This free-running wheel supports and guides a rubber track on a small robot used in dry rooms. Taking its inner face as zero and outward as positive, it turns on a fixed steel tube, 4.5 mm in diameter, that runs from -0.2 to 15.8 mm, between a 9 mm washer at -0.2 mm and a 90 degree countersunk screw head, 5.5 mm across with its face at 17.15 mm, which must keep the wheel on with 0.2 mm of play each way. The track, 21 mm wide and centred at 11 mm, rides on inner bars at a radius of 14.75 mm and has central lugs 10.4 mm wide at the bars, narrowing at 45 degrees over their 3 mm height; knocks reach 50 N, and 200 wheels are needed a year.

Slow turning on a smooth steel tube lets the wheel be its own bearing. It is printed in PLA, axis upright, and the bore is drilled to 4.6 mm, which leaves 0.1 mm on the tube. A 50 N knock over 4.5 x 15.4 mm averages only 0.7 MPa.

The outside is a spool of 29.5 mm. Two 5.2 mm drums carry the bars, and the waist between them takes the lugs with 0.6 mm on each side and 0.6 mm under their tips. Its 45 degree flanks match the lugs and print without support.

A conical recess, 7 mm across, takes the screw's head, which is wider than the bore and so keeps the wheel on. The outer face is dished 4.6 mm deep, and the head lies well inside the rim.

A ring hollow in the inner face saves plastic and leaves a 9 mm hub, as wide as the washer it runs against. The hollow's roof slopes at 45 degrees from both sides, so only a 3.3 mm flat has to be bridged.

The part in CadQuery (millimetres):

```python
"""Idler wheel. Origin: in the middle of the inner face."""

import cadquery as cq

TRACK_Y = 44.5  # centre line of each track
WHEEL_D = 29.5
WHEEL_W = 22
DRUM_W = 5.2  # each of the two drums that the track's bars ride on
WAIST_DEPTH = 3.6  # between the drums, with flanks at 45 degrees
DISH_D = 26
DISH_DEPTH = 4.6
RIM_BREAK = 0.3  # on both edges of the outer rim
RECESS_D = 7  # round the screw head in the dish
IDLER_HUB_D = 9
IDLER_BORE = 4.6  # drilled
EDGE = 0.4  # chamfer on bed edges and at the mouths of bores
LEAD_IN = 0.8  # least flat between the two slopes of the inner hollow's roof
WALL = 2
SLEEVE_BORE = 3.2
SLEEVE_L = 16
SLEEVE_LEAD = 0.2  # chamfer of the bore, on which the screw's head centres
END_PLAY = 0.2  # of an idler, toward the washer and again toward the screw's head
WHEEL_R = WHEEL_D / 2
WAIST_R = WHEEL_R - WAIST_DEPTH
WHEEL_Y = TRACK_Y - WHEEL_W / 2  # inner faces of the wheels
SLEEVE_Y = WHEEL_Y - END_PLAY
HEAD_APEX_Y = SLEEVE_Y + SLEEVE_L - SLEEVE_BORE / 2 - SLEEVE_LEAD  # of the cone under an axle screw's head


def wheel_section():
    """Half section of a spool with a dished outer face; the inner face lies at zero."""
    return cq.Workplane("XZ").polyline([
        (0, 0), (WHEEL_R - EDGE, 0), (WHEEL_R, EDGE), (WHEEL_R, DRUM_W), (WAIST_R, DRUM_W + WAIST_DEPTH),
        (WAIST_R, WHEEL_W - DRUM_W - WAIST_DEPTH), (WHEEL_R, WHEEL_W - DRUM_W),
        (WHEEL_R, WHEEL_W - RIM_BREAK), (WHEEL_R - RIM_BREAK, WHEEL_W),
        (DISH_D / 2 + RIM_BREAK, WHEEL_W), (DISH_D / 2, WHEEL_W - RIM_BREAK),
        (DISH_D / 2, WHEEL_W - DISH_DEPTH), (0, WHEEL_W - DISH_DEPTH),
    ]).close()


def inner_dish_section():
    """Ring hollow between hub and rim on the inner face, roofed at 45 degrees so that its roof needs no support."""
    hub_r, rim_r = IDLER_HUB_D / 2, DISH_D / 2
    roof = min((rim_r - hub_r - LEAD_IN) / 2, DISH_DEPTH - WALL)
    return cq.Workplane("XZ").polyline([
        (hub_r, 0), (rim_r, 0), (rim_r, DISH_DEPTH - roof), (rim_r - roof, DISH_DEPTH),
        (hub_r + roof, DISH_DEPTH), (hub_r, DISH_DEPTH - roof),
    ]).close()


dish_floor = WHEEL_W - DISH_DEPTH
recess_apex = HEAD_APEX_Y - END_PLAY - WHEEL_Y
recess_rim = recess_apex + RECESS_D / 2
wheel = (
    wheel_section().revolve(360, (0, 0), (0, 1))
    .cut(inner_dish_section().revolve(360, (0, 0), (0, 1)))
)

# Bore that runs on the sleeve, and the countersunk recess in which the screw's head keeps the wheel on
wheel = (
    wheel
    .copyWorkplane(cq.Workplane("XY", origin=(0, 0, dish_floor)))
    .hole(RECESS_D, dish_floor - recess_rim)
    .copyWorkplane(cq.Workplane("XY", origin=(0, 0, recess_rim)))
    .cskHole(IDLER_BORE, RECESS_D, 90)
    .faces("<Z").edges(cq.selectors.RadiusNthSelector(0)).chamfer(EDGE)
)

result = wheel
```
